The Wi-Fi camera module of a small robot stands upright and draws up to 1.5 W. Its front face has one free field, 10.8 mm wide and 19 mm high, next to the camera's connector. Two equal coolers, one above the other, are to fill that field.

What the cooler must do:
- add as much surface as it can in still air;
- stick to the flat board, as there are no holes for it;
- stay out of the picture: the lens's front is 7.6 mm before the board, and its axis is 25.5 mm from the field's middle;
- weigh next to nothing, since only the module's pin headers carry it.

Two go in each car, 20,000 a year.

With no holes to use, the cooler needs a flat back for an adhesive pad, and a finned section that is constant along its length. That is an aluminium extrusion, sawn to 8.5 mm.

It is 10 mm wide, with a 1 mm base and five fins of 0.9 mm. The gaps between them are about 1.4 mm. The fins run upright on the module, so warm air can rise through them. Measured round the section, about 40 mm meets the air where the bare board had 10, about four times the surface.

Total height is 4 mm, which stays 3.6 mm behind the lens's front and so out of the picture. Two pieces with a 0.3 mm gap take up 17.3 mm of the field's height. The fin tips are rounded for fingers.

The radio chip is on the board's other side, so its heat must first come through the board. How much the coolers help is to be tested.

The model, in build123d:

```python
"""Module heat sink."""

from build123d import *

PITCH = 2.54
COOLER = (10, 8.5, 4)
COOLER_FINS = 5
COOLER_FIN = 0.9


def row(count, pitch=PITCH):
    return [(k - (count - 1) / 2) * pitch for k in range(count)]


def cooler_section():
    width, _, height = COOLER
    with BuildSketch() as shape:
        Rectangle(width, 1, align=(Align.CENTER, Align.MIN))
        with Locations(*[(x, 0) for x in row(COOLER_FINS, (width - COOLER_FIN) / (COOLER_FINS - 1))]):
            Rectangle(COOLER_FIN, height, align=(Align.CENTER, Align.MIN))
        fillet(shape.vertices().group_by(Axis.Y)[-1], 0.4)
    return shape.sketch


with BuildPart() as sink:
    extrude(cooler_section(), amount=COOLER[1])

result = sink.part
```
